Design the right half of the skin for a survey UAV's tail cone. It carries the tail: 70 N up or down, about 1,005 mm behind the skin's front edge, shared with the left half.

Measure from the front edge, the centre plane and the thrust line. The outside must run straight from a section 88 mm in half width, from +90 to −98 mm, to one of 16 mm, from +44 to +14 mm, at 1,055 mm. Those heights are on the centre plane: from there out to the side, deck and belly lean 1.5° toward each other, as the formers' edges do. Formers with 10 mm corner radii are bonded inside, with rear faces at 3, 188, 380, 575, 770 and 965 mm. A 12 mm wide batten backs each seam with the left half, on deck and belly; the deck's ends at the fin's spar, at 959 mm. Inside lie a 3 mm rod in each corner and, to 130 mm, a frame plate 66 mm out. A 3 mm plug fills the stern. The fin's spar, 16.6 mm wide, rises through the deck at 959 to 965 mm, and two 2.4 mm cables follow it at 973 mm. It lives outdoors. We build 20 a year.

The skin must be light, stiff and free of moulds. I use 0.8 mm birch plywood, laser-cut flat, bent hot over a form and painted.

Strength isn't the problem. At the former at 770 mm the section is about 71 × 73 mm, and 70 N × 0.235 m gives roughly 3 MPa. Buckling matters more, and the formers and battens hold the skin against that.

Every line runs straight from front to stern, so the sheet bends mainly one way. The corners keep an 11 mm outside radius along the whole length, the tightest this plywood bends. The edge stops 0.09 mm short of the centre plane, which leaves its half of the seam.

One notch in the deck's edge, from 956 to 985 mm and 8.5 mm out from the centre, lets the fin's spar and the cables through. I leave the rest unbroken.

The part in CadQuery (millimetres):

```python
"""Right cone skin. X is 0 on the centre plane and negative on this half; Y runs aft and is 755.1 at the skin's front edge; Z runs up from the thrust line."""

import math
import cadquery as cq

GLUE = 0.1
SEAM = 0.18
NOSE_Y = 156
STERN_Y = 1810
HALF_WIDTH = ((NOSE_Y, 50, 0), (470, 90, 10), (730, 90, 20), (STERN_Y, 16, 0))
DECK = ((NOSE_Y, 68, 0), (428, 98, 14), (474, 93, 24), (690, 93, 40), (STERN_Y, 44, 0))
BELLY = ((NOSE_Y, -68, 0), (215, -92, 35), (300, -109, 50), (410, -117, 60), (590, -116, 60), (STERN_Y, 14, 0))
CORNER = 11  # the tightest that the tail cone's plywood bends
DRAFT = 1.5  # deck and belly lean away from the seam, so that each half leaves its tool
CONE_SKIN = 0.8
FIN_OPENING = (1711, 1740, 8.5)
TANK_FORMER_Y = 755
LEAN = math.tan(math.radians(DRAFT))


def eased(rows, y):
    """The size at y on straight lines whose corners are eased."""
    slope = (rows[1][1] - rows[0][1]) / (rows[1][0] - rows[0][0])
    size = rows[0][1] + slope * (y - rows[0][0])
    for (at, here, ease), (to, there, _) in zip(rows[1:], rows[2:]):
        turn = (there - here) / (to - at) - slope
        slope += turn
        size += turn * (y - at if y > at + ease else max(y - at + ease, 0) ** 2 / (4 * ease))
    return size


def shifted(line, by):
    """The same line, so far to its left."""
    points = [cq.Vector(*p) for p in line]
    lefts = [cq.Vector(0, 0, 1).cross((b - a).normalized()) for a, b in zip(points, points[1:])]
    pairs = zip([lefts[0], *lefts], [*lefts, lefts[-1]])
    return [(p + (m + n) * (by / (1 + m.dot(n)))).toTuple()[:2] for p, (m, n) in zip(points, pairs)]


def trace(sketch, line, radii):
    """Draws on from the first of a line of points to its last, with the corners rounded."""
    points = [cq.Vector(*p) for p in line]
    for before, corner, after, radius in zip(points, points[1:], points[2:], radii):
        back, on = (before - corner).normalized(), (after - corner).normalized()
        half = math.acos(back.dot(on)) / 2
        reach = radius / math.tan(half)
        start = corner + back * reach
        middle = corner + (back + on).normalized() * (radius / math.sin(half) - radius)
        end = corner + on * reach
        sketch = sketch.lineTo(start.x, start.y).threePointArc(middle.toTuple()[:2], end.toTuple()[:2])
    return sketch.lineTo(*line[-1])


def band(line, radii, thick, plane):
    """The outline of a sheet that lies to the left of a rounded line (to its right if thick is negative)."""
    other = shifted(line, thick)
    sketch = trace(plane.moveTo(*line[0]), line, radii)
    sketch = sketch.lineTo(*other[-1])
    sketch = trace(sketch, other[::-1], [r - abs(thick) for r in radii[::-1]])
    return sketch.close().val()


def across(y):
    """The fuselage's cross plane at y: its u is x, its v is z, and it faces forward."""
    return cq.Workplane("XZ", origin=(0, y, 0))


def half_hull(y, inset=0, side=1):
    """The corners of half the fuselage's section, from the deck's seam round to the belly's."""
    half, top, bottom = eased(HALF_WIDTH, y) - inset, eased(DECK, y) - inset, eased(BELLY, y) + inset
    return [(0, top), (side * half, top - LEAN * half), (side * half, bottom + LEAN * half), (0, bottom)]


def skin_half(side, places, thickness, *openings):
    """Half of the fuselage's skin through these stations, with its share of the openings in deck and belly."""
    sections = [band(half_hull(y, 0, side), (CORNER, CORNER), -side * thickness, across(y)) for y in places]
    part = cq.Workplane(obj=cq.Solid.makeLoft(sections, len(places) == 2))
    seam = cq.Workplane("YZ", origin=(side * SEAM / 2, 0, 0)).rect(3 * STERN_Y, 3 * STERN_Y).extrude(-side * 10)
    part = part.cut(seam)
    for (start, end, half), line in openings:
        middle = (start + end) / 2
        part = part.cut(cq.Workplane(origin=(0, middle, eased(line, middle))).box(2 * half, end - start, 40))
    return part


CONE_ENDS = (TANK_FORMER_Y + GLUE, STERN_Y - GLUE)
side = -1

result = skin_half(side, CONE_ENDS, CONE_SKIN, (FIN_OPENING, DECK))
```
